- Carries the tail propeller, fin and antennas of an unmanned helicopter, and hides the leads to them.
- Datum: front end; distances run aft.
- Frame: two split clamps, bore 42.45 mm and 16 wide, centred at 10 and 127 mm.
- Tail: the propeller's axis crosses at 1,390 mm. The fin is held by two M4 screws from starboard, 36 mm ahead of and behind that axis, into a plug that fills the tube's end at 1,455 mm.
- A strut ring, bore 42.5 mm, is bonded on at 935, and an antenna bracket is clamped at 475.
- Leads leave to starboard at 531 and 1,333 mm, through rubber grommets for 14 mm holes.
- Load: up to 60 N sideways at the propeller. Count on no help from the struts.
- Rain and fertiliser. 120 a year.

A drawn tube of 42.4 mm suits the clamps as it comes, so the work is sawing to 1,455 mm, drilling in a jig and painting. A coat of 0.05 mm brings the tube to 42.5 mm, too thick for the clamps and with no room for glue in the strut ring. So the ring is bonded on before painting, and the front 135 mm is masked. I take 6061-T6 with a 1 mm wall.

At the rear clamp's edge, 60 N acts on 1,255 mm: 75 N m, or 57 MPa. The weaker place is the front lead hole. There the tube sees 52 N m and 39 MPa, and the edge of a 14 mm hole trebles that to about 118. 6061-T6 yields at about 275, so even without struts there is a factor of two.

All four holes go through the starboard wall only, which leaves the port wall whole. The two for the fin are 4.5 mm. Their screws pull fin and tube against the plug, so the thin wall needs no thread.

CAD program (build123d, mm):

```python
"""Tail boom. Along z from its front end; y is starboard.

BOOM_SPAN, TAIL_X and WIRE_HOLES_X are measured from the rotor mast, 225 ahead of that end.
"""

import math
from build123d import *

Y = Vector(0, 1, 0)
Z = Vector(0, 0, 1)
SIDES = (-1, 1)  # ahead of the propeller's axis, and behind it
CLEAR = {3: 3.4, 4: 4.5, 5: 5.5, 6: 6.6, 8: 9}  # ISO 273 medium
BOOM_D = 42.4
BOOM_WALL = 1
BOOM_SPAN = (225, 1680)
TAIL_X = 1615
FIN_SCREW_X = 36
WIRE_HOLES_X, WIRE_HOLE_D = (756, 1558), 14


def place(at, z=Z, x=None):
    return Location(Plane(origin=at, z_dir=z, x_dir=x))


def outline(corners, on=Plane.XY):
    """A face through (u, v) or (u, v, corner radius)."""
    spots, turns = [Vector(c[0], c[1]) for c in corners], []
    for k, b in enumerate(spots):
        p, q, r = (spots[k - 1] - b).normalized(), (spots[(k + 1) % len(spots)] - b).normalized(), (*corners[k], 0)[2]
        half = math.radians(p.get_angle(q)) / 2
        turns.append([b + p * r / math.tan(half), b + (p + q).normalized() * (r / math.sin(half) - r), b + q * r / math.tan(half)] if r else [b])
    edges = []
    for k, turn in enumerate(turns):
        if (turns[k - 1][-1] - turn[0]).length > 1e-6:
            edges.append(Edge.make_line(turns[k - 1][-1], turn[0]))
        if len(turn) > 1:
            edges.append(Edge.make_three_point_arc(*turn))
    face = Face(Wire(edges))
    return (face if face.normal_at().Z > 0 else -face).moved(Location(on))


def half_section(steps):
    """The face that is revolved about Z, through (diameter, z)."""
    return outline([(s[0] / 2, *s[1:]) for s in steps], Plane.XZ)


def cut_holes(spots, out, steps):
    tool = Solid.revolve(half_section(steps), 360, Axis.Z)
    add([tool.moved(place(s, out)) for s in spots], mode=Mode.SUBTRACT)


def drill(spots, out, d, depth, lead=0):
    """Holes whose mouths lie at spots and look along out."""
    mouth = [(d + 2 * lead, 0), (d, -lead)] if lead else [(d, 0)]
    cut_holes(spots, out, [(0, 0), *mouth, (d, -depth), (0, -depth)])


def make_ring(bore, outside, high):
    with BuildPart() as ring:
        with BuildSketch():
            Circle(outside / 2)
            Circle(bore / 2, mode=Mode.SUBTRACT)
        extrude(amount=high)
    return ring.part


def make_tube(d, wall, length):
    return make_ring(d - 2 * wall, d, length)


with BuildPart() as boom:
    add(make_tube(BOOM_D, BOOM_WALL, BOOM_SPAN[1] - BOOM_SPAN[0]))
    drill([(0, BOOM_D / 2, TAIL_X + s * FIN_SCREW_X - BOOM_SPAN[0]) for s in SIDES], Y, CLEAR[4], 3)
    drill([(0, BOOM_D / 2, x - BOOM_SPAN[0]) for x in WIRE_HOLES_X], Y, WIRE_HOLE_D, 3)

result = boom.part
```
